A small stop for the lid of a bench centrifuge. Two of them press the shut lid up against its latch so that it doesn't rattle. At 3,000 machines that makes 6,000 a year.

The stop sits in the plastic housing, on a sunk flat seat 5.9 mm across. A 3.5 mm hole runs from the seat through 4 mm of plastic, and there is free space below.

With the lid latched, its edge lies 3.5 mm above the seat. The edge is plastic, about 2.5 mm thick, and slopes by 12.3 degrees. When someone leans on the lid it sinks another 0.6 mm, and then a steel stop in the lock takes the load.

It should push in by hand from above and stay in when the lid is lifted. Users wipe round it with 70% ethanol.

The stop has to stay squeezed whenever the lid is latched, so its head is 4.1 mm high under an edge at 3.5 mm. That is 0.6 mm of squeeze, or 15%. Leaning on the lid doubles it to 1.2 mm, or 29%, and the lock's stop ends it there.

I mould it in NBR of 70 Shore A. The head is 5.5 mm across, which leaves 0.2 mm all round in its seat. Its top is rounded by 2.55 mm, so the sloping edge lands on a curve and not on a corner.

A 3.5 mm stem fills the hole. Below the 4 mm of plastic it widens to a 4.5 mm barb, which catches 0.5 mm all round. The barb tapers to 3.1 mm at its tip to find the hole. A blind bore, 1.8 mm wide at the tip, lets the barb fold inward as it is pushed through.

The model, in FreeCAD:

```python
"""Buffer."""

import math

import FreeCAD as App
import Part
from FreeCAD import Vector

BUFFER_D = 5.5
BUFFER_H = 4.1
BUFFER_STEM = 3.5
BUFFER_GRIP = 4

r, stem, tip = BUFFER_D / 2, BUFFER_STEM / 2, -BUFFER_GRIP - 2

# Half section in the XZ plane, from the top of the rounded shoulder to its foot
rounding = r - 0.2
points = [
    (r - rounding, BUFFER_H),
    (0, BUFFER_H),
    (0, 2),
    (0.8, 2),
    (0.9, tip),
    (stem - 0.2, tip),
    (stem + 0.5, -BUFFER_GRIP),
    (stem, -BUFFER_GRIP),
    (stem, 0),
    (r, 0),
    (r, BUFFER_H - rounding),
]
corners = [Vector(x, 0, z) for x, z in points]
outline = Part.makePolygon(corners)

# Rounded shoulder
middle = rounding * (1 - math.sqrt(0.5))
shoulder = Part.Arc(corners[-1], Vector(r - middle, 0, BUFFER_H - middle), corners[0]).toShape()

profile = Part.Face(Part.Wire(outline.Edges + [shoulder]))
result = profile.revolve(Vector(0, 0, 0), Vector(0, 0, 1), 360)
Part.show(result)
```
